Seven of these in each toy join a driven ring to seven sliders, much as in a radial engine, so 700,000 a year. Datum: the centre of the inner peg. The pegs are nylon, 2.6 mm in diameter and 2.1 tall, and stand 20.5 apart. The rod lies on the ring's face and has 2.3 mm of height up to the plate above. Next to it on the ring, 5.5 mm from peg to peg, sits another rod of the same kind, and the rods lean up to 45° either way as the crank turns at 44 rpm. Each pushes and pulls. The most a slider sees along its track is 25 N, when a child holds an arm; a rod that leans sees more, up to 25 / cos 45° = 35 N. It runs greased, indoors. Nothing but the plate above may hold it on its pegs.

The neighbour sets the width. With pegs 5.5 mm apart, eyes of 4.6 mm leave 0.9 mm between two rods, and a shank of only 1.8 mm keeps clear when they lean. Acetal runs well on nylon pegs, and at this number it is moulded, flat, with no slide.

The rod is 1.9 mm thick, which leaves 0.4 mm of the height free, so it can't climb off a 2.1 mm peg. The holes are 2.8 mm for a running fit, chamfered underneath so they drop over the pegs. Shank and eye both have 1.8 × 1.9 = 3.4 mm², so 35 N makes 10 MPa, which acetal bears easily. In compression the shank would buckle at about π² × 2,700 × 0.92 / 20.5² = 58 N, about 1.6 times the load. Radii of 1.5 mm lead the shank into the eyes.

The part in FreeCAD (millimetres):

```python
"""Link rod. The inner peg's axis is at x = y = 0. The ring's face is at z = -0.1 and the rod's underside at z = 0.1, midway in its free height."""

import math

import FreeCAD as App
import Part
from FreeCAD import Vector

PLAY = 0.2  # across a moulded running fit
LEAD_IN = 0.3  # chamfer on bores, pegs and shafts
ROD_L = 20.5
LAYER = 1.9
PEG_D = 2.6
EYE_D = 4.6
ROD_W = 1.8
FILLET = 1.5  # between the eyes and the rod


def lead_in(d, x, z):
    """Cutter for the chamfer at the mouth of a bore, in the face at z that looks down."""
    return Part.makeCone(d / 2 + LEAD_IN, d / 2 - 0.1, LEAD_IN + 0.1, Vector(x, 0, z))


HIGH = (PLAY / 2, LAYER + PLAY / 2)


def arc(r, x, y, start, end):
    """Arc in the rod's underside, anticlockwise between two angles in degrees."""
    return Part.makeCircle(r, Vector(x, y, HIGH[0]), Vector(0, 0, 1), start, end)


# Fillet centres, from the centre of the nearer eye
fy = ROD_W / 2 + FILLET
fx = math.sqrt((EYE_D / 2 + FILLET) ** 2 - fy ** 2)
a = math.degrees(math.atan2(fy, fx))

outline = Part.Wire([
    arc(EYE_D / 2, 0, 0, a, 360 - a),
    arc(FILLET, fx, -fy, 90, 180 - a),
    Part.makeLine(Vector(fx, -ROD_W / 2, HIGH[0]), Vector(ROD_L - fx, -ROD_W / 2, HIGH[0])),
    arc(FILLET, ROD_L - fx, -fy, a, 90),
    arc(EYE_D / 2, ROD_L, 0, a - 180, 180 - a),
    arc(FILLET, ROD_L - fx, fy, 270, 360 - a),
    Part.makeLine(Vector(ROD_L - fx, ROD_W / 2, HIGH[0]), Vector(fx, ROD_W / 2, HIGH[0])),
    arc(FILLET, fx, fy, 180 + a, 270),
])
rod = Part.Face(outline).extrude(Vector(0, 0, LAYER))

for x in (0, ROD_L):
    rod = rod.cut(Part.makeCylinder((PEG_D + PLAY) / 2, LAYER, Vector(x, 0, HIGH[0])))
    rod = rod.cut(lead_in(PEG_D + PLAY, x, HIGH[0]))

result = rod
Part.show(result)
```
